- Presents a slide's five electrical sockets, mouths upward, beside its coupling housing.
- Datum: midway between the fixing screws, on the housing's side face; mm.
- Housing: two M4 threads, 60 apart, on a level line.
- Room: the gearbox and the bearing block stand 53 either side; 54 out from the face; the bed is 59 below.
- Sockets: two M12 with M16 threads, hexagons 19 across flats; three M8 with M10 threads, hexagons 12 across flats. They go in from below, need nuts on top, and their tails end 13 below the face under the nuts.
- The power socket's shell must be earthed through this part, with an M5 screw for a wire to the base.
- Plugging in presses with about 50 N.
- 500 a year, dry workshop.

The part has to carry earth current as well as sockets, so it is sheet steel: DC01, 3 mm, cut by laser with one bend and zinc plated.

The panel lies 19 mm below the fixing screws and stands 43 mm out. That leaves 37 mm between its underside and the bed for tails and leads. It is 104 mm long, 1 mm short of the neighbour at each end.

All sockets stand in one row 21 mm from the housing. The M12 pair is 25 mm apart, since their hexagons measure 22 mm over the corners. The M8 ones are 18 mm apart. Holes are 0.3 mm over the threads.

The M5 earth thread is tapped through the panel near its outer edge, clear of the nuts. Pressing 50 N at 21 mm bends the root by 1.05 N m; over 104 × 3 mm that is about 7 MPa.

The part in build123d (millimetres):

```python
"""Connector bracket.

The origin lies on the housing's side face, 19 mm below the brief's datum and level with the panel's top face.
X points to the bearing block, Y out from the housing, Z up.
"""

import math
from collections import namedtuple
from build123d import *

PX = (1, 0, 0)
PY = (0, 1, 0)
PZ = (0, 0, 1)
UP = (Align.CENTER, Align.CENTER, Align.MIN)
DOWN = (Align.CENTER, Align.CENTER, Align.MAX)
PITCH = {3: 0.5, 4: 0.7, 5: 0.8, 6: 1, 10: 0.75, 12: 1, 16: 1.5}  # fine pitches from M10 up
CLEAR = {3: 3.4, 4: 4.5, 5: 5.5, 6: 6.6}
DRILL_POINT, CORE_RUN_OUT = 140, 2.5  # degrees; pitches drilled beyond a blind thread
REAM_STOCK = 0.2
LEAD_IN = 0.5
PANEL_L = 104
PANEL_W = 43
PANEL_H = 25
PANEL_T = 3
PANEL_R = 3
PANEL_SCREW_PITCH = 60
PANEL_SCREW_Z = 19
SOCKET_Y = 21
SOCKET_PLAY = 0.3
Socket = namedtuple("Socket", "plug thread flats nut")
M12, M8 = Socket(12, 16, 19, 2.8), Socket(8, 10, 12, 2.5)  # IEC 61076-2
MOTOR_SOCKET_X, SENSOR_SOCKET_X = (-40, -15), (6, 42, 24)  # power, encoder; reverse limit, home, forward limit
PANEL_EARTH_AT = (15, 35)


def row(count, pitch, middle=0):
    return [middle + (i - (count - 1) / 2) * pitch for i in range(count)]


Holes = namedtuple("Holes", "name kind points out d depth through head sink", defaults=(False, 0, 0))


def tapped(name, points, out, m, depth, through=False):
    return Holes(name, "tapped", points, out, m, depth, through)


PANEL_EARTH = tapped("earth screw", [(*PANEL_EARTH_AT, 0)], PZ, 5, PANEL_T, True)
PANEL_HOLES = [(x, SOCKET_Y, size.thread + SOCKET_PLAY) for size, places in ((M12, MOTOR_SOCKET_X), (M8, SENSOR_SOCKET_X)) for x in places]


def facing(point, way):
    """A place at point whose Z points along way."""
    return Plane(point, x_dir=PY if way[0] else PX, z_dir=way).location


def outline_sketch(corners, plane=Plane.XY):
    with BuildSketch(plane) as sketch:
        Polygon(*[(u, v) for u, v, r in corners], align=None)
        for u, v, r in corners:
            if r:
                fillet(sketch.vertices().sort_by_distance((u, v, 0))[0], r)
    return sketch.sketch


def disc(diameter, low, high, mode=Mode.ADD):
    with Locations((0, 0, low)):
        Cylinder(diameter / 2, high - low, align=UP, mode=mode)


def lead_in(diameter, size=LEAD_IN):
    Cone(diameter / 2, diameter / 2 + size, size, align=DOWN, mode=Mode.SUBTRACT)


def pilot_drill(holes):
    """Diameter and full depth of the drill that goes in first."""
    if holes.kind == "tapped":
        return round(holes.d - PITCH[holes.d], 2), holes.depth + (0 if holes.through else CORE_RUN_OUT * PITCH[holes.d])
    if holes.kind == "reamed":
        return round(holes.d - REAM_STOCK, 1), holes.depth
    return holes.d, holes.depth


def point_length(diameter):
    return diameter / 2 / math.tan(math.radians(DRILL_POINT / 2))


def cut_holes(*patterns):
    for holes in patterns:
        core, core_depth = pilot_drill(holes)
        with Locations(*[facing(p, holes.out) for p in holes.points]):
            disc(holes.d, -holes.depth, 0, Mode.SUBTRACT)
            if holes.kind == "countersunk":
                lead_in(holes.d, (holes.head - holes.d) / 2)
            elif holes.head:
                disc(holes.head, -holes.sink, 0, Mode.SUBTRACT)
            if not holes.through:
                if core_depth > holes.depth:
                    disc(core, -core_depth, 0, Mode.SUBTRACT)
                with Locations((0, 0, -core_depth)):
                    Cone(0, core / 2, point_length(core), align=DOWN, mode=Mode.SUBTRACT)


section = [(0, PANEL_H, 0), (0, -PANEL_T, PANEL_R + PANEL_T), (PANEL_W, -PANEL_T, 0), (PANEL_W, 0, 0), (PANEL_T, 0, PANEL_R), (PANEL_T, PANEL_H, 0)]
with BuildPart() as bracket:
    extrude(outline_sketch(section, Plane.YZ), PANEL_L / 2, both=True)
    for x, y, diameter in PANEL_HOLES:
        with Locations((x, y, 0)):
            Hole(diameter / 2)
    cut_holes(PANEL_EARTH)
    with Locations(*[facing((x, 0, PANEL_SCREW_Z), PY) for x in row(2, PANEL_SCREW_PITCH)]):
        Hole(CLEAR[4] / 2)

result = bracket.part
```
